- Job: the outer support of a drone's removable arm, where the arm enters the body. A hand knob here locks the arm.
- Datum: the arm's axis, at the middle of this piece's length.
- Arm: round tube, 29.8 mm at its root, slid in from outside. A countersunk seat for the knob lies in its flank, level with the axis, at the datum.
- Frame: two 3 mm plates, 36 mm apart face to face, centred on the axis. Each has two 3.4 mm holes, 19.5 mm to either side of the axis, at the datum.
- Knob: M5, 12 mm under its head including a 1.5 mm cone point, whose base ends 0.3 mm below the tube's surface.
- Load: 90 N upward on the arm, 359 mm outboard. The arm's inner support is 53 mm inboard.
- Outdoors, with arms fitted and removed daily. 240 a year.

The inner support makes a lever of the arm, so this piece carries 90 × 412 / 53 = 700 N. Over a bore 18 mm long that is only 1.3 MPa, so 6061 is ample. It is milled as a plain block, 48 × 36 × 18 mm, that fills the gap between the plates.

The bore is 29.86 mm: 0.06 mm of play lets the tube slide by hand, and the knob presses it out. A 0.5 mm chamfer at the outer mouth leads the tube in.

The width follows from the knob. With its cone seated, the head's underside is 25.1 mm from the axis. A flank at 24 mm leaves 1.1 mm, so the cone always bears before the head does. It also gives the M5 thread 9 mm of metal.

Four M3 threads, two from each plate, are 9 mm deep. With their 2 mm drill run-out they still end 4.5 mm short of the knob's hole.

The part in build123d (millimetres):

```python
"""Arm socket."""

from functools import cache
from build123d import *

BOTH = (1, -1)
PITCH = {2.5: 0.45, 3: 0.5, 4: 0.7, 5: 0.8}
TAP_DEPTH, TAP_RUNOUT = 9, 2
LEAD_IN = 0.5
FRAME_GAP = 36
BOLT_V = 19.5
SOCKET_L = 18
SOCKET_W = 48
SOCKET_PLAY = 0.06
ROOT_D = 29.8
ARM_KNOB = (5, 12, 1.5)
X, Y, Z = Vector(1, 0, 0), Vector(0, 1, 0), Vector(0, 0, 1)
HANG = (Align.CENTER, Align.CENTER, Align.MAX)
CUT = Mode.SUBTRACT


def seat(point, normal=Z):
    """The mouth of a hole, or the seat of a screw's head, with z out of the face."""
    return Plane(point, z_dir=normal).location


def drill(d, depth, *seats):
    with Locations(*seats):
        Cylinder(d / 2, depth, align=HANG, mode=CUT)


def tap(d, depth, *seats):
    """A blind thread, with the tap drill's run-out below it."""
    drill(d, depth, *seats)
    drill(round(d - PITCH[d], 2), depth + TAP_RUNOUT, *seats)


def lead_in(d, *seats):
    with Locations(*seats):
        Cone(d / 2, d / 2 + LEAD_IN, LEAD_IN, align=HANG, mode=CUT)


@cache
def make_arm_socket():
    with BuildPart() as socket:
        with BuildSketch(Plane.YZ):
            RectangleRounded(SOCKET_W, FRAME_GAP, 1.5)
            Circle((ROOT_D + SOCKET_PLAY) / 2, mode=CUT)
        extrude(amount=SOCKET_L / 2, both=True)
        lead_in(ROOT_D + SOCKET_PLAY, seat(X * SOCKET_L / 2, X))
        tap(3, TAP_DEPTH, *[seat((0, a * BOLT_V, b * FRAME_GAP / 2), Z * b) for a in BOTH for b in BOTH])
        drill(ARM_KNOB[0], SOCKET_W / 2, seat(Y * SOCKET_W / 2, Y))
    return socket.part


result = make_arm_socket()
```
